- This part is the inner wall of a ring-shaped cable guide in a robot's base. A 46 mm corrugated tube rolls round it as the robot turns.
- Datum: the turning axis, and the top of the guide's steel floor, which is 190 to 240 mm in radius and to which the part is fixed.
- The tube's centreline runs at radius 221 mm. Its upper run lies between 291 and 337 mm high, on a steel shelf that is fixed to this part with its underside at 288 mm.
- A stop's nose sweeps right round inside, out to radius 191 mm, down to 318 mm. The stop's rail passes over at 341 mm.
- A fixed rib at 180° is 338 mm high. It reaches radius 190 mm at its top and 196 mm at the floor, and is about 50 mm wide there.
- An 8 mm drain hose comes out at 196°, 16 mm up.
- Load: the tube rubbing along it.
- Yearly need: 400.

Between the stop's nose at 191 mm and the tube's inner side at 221 − 23 = 198 mm there are 7 mm. A rolled sheet fits there: 2 mm of S235 with an inside radius of 194 mm leaves 3 mm to the nose and 2 mm to the tube. Being steel, it can be welded to floor and shelf.

Its height of 338 mm just covers the tube's upper run and passes 3 mm under the rail.

Low down the rib is wider than the liner's radius, so a window is cut at 180°, 70° wide and 240 mm high. Above it the rib has drawn in to about 192 mm and clears the sheet. The drain hose leaves through the same window.

The blank is laser cut with its notch, rolled to a full ring and seam welded. The seam lies over the window, where only 98 mm remain to weld, and is ground flush so that it doesn't catch the tube. Powder coating follows with the whole guide.

The part in build123d (millimetres):

```python
"""Guide liner. Its seam lies over the window, and is ground flush."""

import math
from build123d import *

UP = (Align.CENTER, Align.CENTER, Align.MIN)
DOWN = (Align.CENTER, Align.CENTER, Align.MAX)


def band(bore, outside, z0, z1, edge=0):
    """The profile of a plain ring or disc."""
    return [(bore / 2, z0, edge if bore else 0), (outside / 2, z0, edge), (outside / 2, z1, edge), (bore / 2, z1, edge if bore else 0)]


FOOT_T = 32
RIM_H = 26
RIB_TOP = FOOT_T + RIM_H - 4
LINER_R, LINER_T, LINER_TOP, LINER_WINDOW = 194, 2, 398, (70, 240)  # the window, for the stop rib and the drain hose: degrees, height
GUIDE_FLOOR = (190, 240, 165, 6, 5)
LINER_H = LINER_TOP - RIB_TOP - GUIDE_FLOOR[3]


def drill(*patterns):
    """Cuts holes into the part that is being built."""
    for h in patterns:
        with Locations(*h.places):
            Cylinder(h.d / 2, h.depth, align=DOWN, mode=Mode.SUBTRACT)
            if h.kind != "drill" and not h.through:
                Cylinder(pilot_drill(h) / 2, pilot_depth(h), align=DOWN, mode=Mode.SUBTRACT)
            if h.spot:
                Cylinder(h.spot[0] / 2, h.spot[1], align=UP, mode=Mode.SUBTRACT)
            if h.sink:
                Cone(0, h.sink / 2, h.sink / 2, align=DOWN, mode=Mode.SUBTRACT)


def pilot_drill(h):
    return {"drill": h.d, "ream": h.d - 0.2}.get(h.kind) or round(h.d - h.pitch + 0.001, 1)


def pilot_depth(h):
    return h.depth + (0 if h.through or h.kind == "drill" else 1 if h.kind == "ream" else 2 * h.pitch)


def chamfered(profile):
    """A closed profile of (radius, z) or (radius, z, chamfer), with its chamfers drawn."""
    points = []
    for before, here, after in zip(profile[-1:] + profile[:-1], profile, profile[1:] + profile[:1]):
        if len(here) == 2 or not here[2]:
            points.append(here[:2])
            continue
        for other in (before, after):
            share = here[2] / math.dist(here[:2], other[:2])
            points.append((here[0] + (other[0] - here[0]) * share, here[1] + (other[1] - here[1]) * share))
    return points


def spun(profile):
    """The solid that a profile of (radius, z) sweeps about z."""
    with BuildPart() as part:
        with BuildSketch(Plane.XZ):
            Polygon(*chamfered(profile), align=None)
        revolve(axis=Axis.Z)
    return part.part


def rolled(radius, thickness, height, arc):
    """A sheet that is rolled about z; its middle lies on +x."""
    with BuildPart() as part:
        with BuildSketch(Plane.XZ.rotated((0, 0, -arc / 2))):
            with Locations((radius, 0)):
                Rectangle(thickness, height, align=Align.MIN)
        revolve(axis=Axis.Z, revolution_arc=arc)
    return part.part


def groove(radius, z0, z1):
    add(spun(band(2 * radius, 2 * radius + 12, z0, z1)), mode=Mode.SUBTRACT)


def turned(profile, *patterns, relief=None):
    with BuildPart() as part:
        add(spun(profile))
        if relief:
            groove(*relief)
        drill(*patterns)
    return part.part


def make_ring(bore_d, outside, height):
    return turned(band(bore_d, outside, 0, height))


with BuildPart() as part:
    add(make_ring(2 * LINER_R, 2 * (LINER_R + LINER_T), LINER_H))
    add(Rot(0, 0, 180) * rolled(LINER_R - 1, LINER_T + 2, LINER_WINDOW[1], LINER_WINDOW[0]), mode=Mode.SUBTRACT)

result = part.part
```
